Wheel of a two-part gear in a lightweight servo, where every gram counts. Depths are measured down from the shoulder of the steel pinion that carries it.

- Pinion's seat: hardened and knurled, 4.22 mm across, 1.3 mm long. Its end must stay 0.1 mm proud as a thrust face.
- Driven by an acetal pinion: 14 teeth, module 0.3, 20 degrees, shift +0.25, at 9.6 mm, with teeth from 1.4 to 5.2 mm deep. Ratio 3.57.
- A fixed post of 7.4 mm stands below the pinion, 0.15 mm off its axis, with its top at 1.4 mm.
- A 6.2 mm pinion turns at 9.6 mm, reaching down to 0.8 mm. A 15.7 mm wheel turns below it, with its top at 5.2 mm.
- Torque at stall 74 mN m; about 1,300 rpm; greased.
- 20,000 a year.

A post stands where a flat wheel would go, so this one is a cup. A web 1.2 mm thick grips the pinion, and the toothed rim hangs round the post with a 9 mm recess, about 0.7 mm clear at the closest side.

The ratio gives 50 teeth, 15.45 mm across. At full diameter the top would hit the neighbouring 6.2 mm pinion, so the upper 1.4 mm is a plain hub of 11.5 mm. The teeth below it are 2.7 mm wide and end 1.1 mm above the lower wheel.

The teeth carry 74 / 7.5 = 10 N against acetal, which aluminium takes well. In 7075 the wheel weighs about 1.1 g; in steel it would be about 3.2 g. The bore is 4.2 mm, 0.02 mm tight, and the hard knurl cuts into it to carry the torque. A chamfer leads it on.

The part in CadQuery (millimetres):

```python
"""Second wheel, drawn upside down: the hub, at z = 0, goes against the pinion's shoulder, and z is the depth below it."""

import math
import cadquery as cq

STAGES = [(0.3, 12, 51, 0.4, 0.02), (0.3, 14, 50, 0.25, 0.02), (0.4, 15, 33, 0.35, 0.01), (0.4, 13, 39, 0.3, 0.01)]
PRESSURE_ANGLE = 20
EDGE = 0.15
WHEEL_BORE_D = 4.2
SECOND_WHEEL_H = 2.7
SECOND_WEB_H, SECOND_HUB_D, SECOND_HUB_H, SECOND_RECESS_D = 1.2, 11.5, 1.4, 9  # the wheel is a cup whose rim hangs round the post


def polar(radius, angle):
    return radius * math.cos(math.radians(angle)), radius * math.sin(math.radians(angle))


def level(z):
    return cq.Workplane("XY", origin=(0, 0, z))


def wheel(stage):
    module, _, teeth, shift, backlash = STAGES[stage]
    return module, teeth, -shift, backlash


def tip_d(module, teeth, shift):
    return module * (teeth + 2 + 2 * shift)


def involute(plane, module, teeth, shift, backlash):
    """A spur gear's outline, with a tooth on +x."""
    pressure, pitch_r = math.radians(PRESSURE_ANGLE), module * teeth / 2
    base_r, tip_r = pitch_r * math.cos(pressure), tip_d(module, teeth, shift) / 2
    root_r = tip_r - 2.25 * module
    thickness = module * (math.pi / 2 + 2 * shift * math.tan(pressure)) - backlash

    def half(r):
        roll = math.acos(min(base_r / r, 1))
        return math.degrees(thickness / (2 * pitch_r) + math.tan(pressure) - pressure - math.tan(roll) + roll)

    step, mid_r = 360 / teeth, root_r + 0.4 * (tip_r - root_r)
    half_root, half_mid, half_tip = half(root_r), half(mid_r), half(tip_r)
    outline = plane.moveTo(*polar(root_r, -half_root))
    for at in (k * step for k in range(teeth)):
        outline = (
            outline
            .threePointArc(polar(mid_r, at - half_mid), polar(tip_r, at - half_tip))
            .threePointArc(polar(tip_r, at), polar(tip_r, at + half_tip))
            .threePointArc(polar(mid_r, at + half_mid), polar(root_r, at + half_root))
            .threePointArc(polar(root_r, at + step / 2), polar(root_r, at + step - half_root))
        )
    return outline.close()


hub = level(0).circle(SECOND_HUB_D / 2).extrude(SECOND_HUB_H)
rim = involute(level(SECOND_HUB_H), *wheel(1)).extrude(SECOND_WHEEL_H)
recess = level(SECOND_WEB_H).circle(SECOND_RECESS_D / 2).extrude(SECOND_HUB_H + SECOND_WHEEL_H)
bore = level(0).circle(WHEEL_BORE_D / 2).extrude(SECOND_WEB_H)

result = (
    hub.union(rim)
    .cut(recess)
    .cut(bore)
    .faces("<Z")
    .edges(cq.selectors.RadiusNthSelector(0))
    .chamfer(EDGE)
)
```
